Inside the upper arm of a robot, two harnesses meet at two pairs of plugs. They carry 200 V motor power and encoder signals, and the arm is an earthed casting. The pairs need a holder that keeps them still and off the metal, and lets a fitter free them by hand.

Datum: the arm's centre line on its flat floor, level with the plugs; x runs across the arm. Mated, the power pair needs a nest 37.3 wide and 7.3 high, centred at x = −48. The encoder pair needs one 26.4 wide and 5.4 high, at x = −10. Cables leave both pairs lengthways, in both directions, to clips on the floor 64 and 65 mm from the datum. The floor has M4 threads at x = 13, 14 mm to either side of the datum. The side wall stands at x = −72.5 with a 4 mm fillet at its foot, and a panel hangs 45 above the floor.

The arm shakes and swings all day. 200 a year.

Insulation and a snap fit both point to plastic. Sintered PA12 is tough enough for small hooks, and at 200 a year it spares us a mould.

A 3 mm floor, 88.5 × 44, keeps the plugs off the casting. Its edge at x = −68.5 stops where the wall's fillet begins. Each pair lies between two jaws, 1.5 thick and 14 long, whose lips reach 0.7 over the nest. The jaws' tops slope, so the pair is pushed straight down until it snaps in. Both ends stay open for the cables, whose clips keep the pairs from sliding lengthways.

Opening a jaw by 0.7 strains its root by 1.5 × 1.5 × 0.7 / 7.3² = 3 % at the power pair, and by about 5 % at the lower encoder pair. That suits a few services, not daily use, and only if the tray is sintered standing on its 88.5 edge, so that the layers run up the jaws: across its layers PA12 can break at about 4 %. Between the two pairs 3 mm stay free for the jaws to bend. Two M4 screws hold the tray beside the encoder pair, where a driver reaches them.

CAD program (OpenSCAD, mm):

```openscad
// Plug tray. The datum on the arm's floor lies at x = 0, y = 156, z = 480; y points up from the floor, and z runs along the arm.

$fn = 96;
eps = 0.01;

CLEARANCE = 4.5;  // M4, ISO 273 medium

ARM_FLOOR = 156;
ARM_PLUGS_Z = 480;
PLUG_PAIRS = [  // kind, place, and width and height of its nest
    ["Micro-Fit 2x12", -48, 37.3, 7.3],  // power pair
    ["DF11 24", -10, 26.4, 5.4],  // encoder pair
];
TRAY = [-68.5, 20, 44, 3];  // start, end, length, thickness
TRAY_JAW = [1.5, 14];  // jaw, reach
TRAY_LIP = 0.7;
TRAY_SCREWS = [for (z = [-14, 14]) [13, ARM_PLUGS_Z + z]];  // x, z

floor_y = ARM_FLOOR + TRAY[3];

module plate() {
    translate([0, floor_y, 0])
        rotate([90, 0, 0])
            linear_extrude(TRAY[3])
                offset(r = 4) offset(delta = -4)
                    translate([TRAY[0], ARM_PLUGS_Z - TRAY[2] / 2])
                        square([TRAY[1] - TRAY[0], TRAY[2]]);
}

module hook(height) {
    jaw = TRAY_JAW[0];
    reach = TRAY_JAW[1];
    translate([0, 0, -reach / 2])
        linear_extrude(reach)
            polygon([
                [0, -eps], [0, height], [-TRAY_LIP, height], [-TRAY_LIP, height + 0.8],
                [0.5, height + 3], [jaw, height + 3], [jaw, -eps]
            ]);
}

module nest(width, height) {
    for (side = [0, 1])
        mirror([side, 0, 0])
            translate([width / 2, 0, 0])
                hook(height);
}

difference() {
    union() {
        plate();
        for (pair = PLUG_PAIRS)
            translate([pair[1], floor_y, ARM_PLUGS_Z])
                nest(pair[2], pair[3]);
    }
    for (p = TRAY_SCREWS)
        translate([p[0], ARM_FLOOR - eps, p[1]])
            rotate([-90, 0, 0])
                cylinder(d = CLEARANCE, h = TRAY[3] + 2 * eps);
}
```
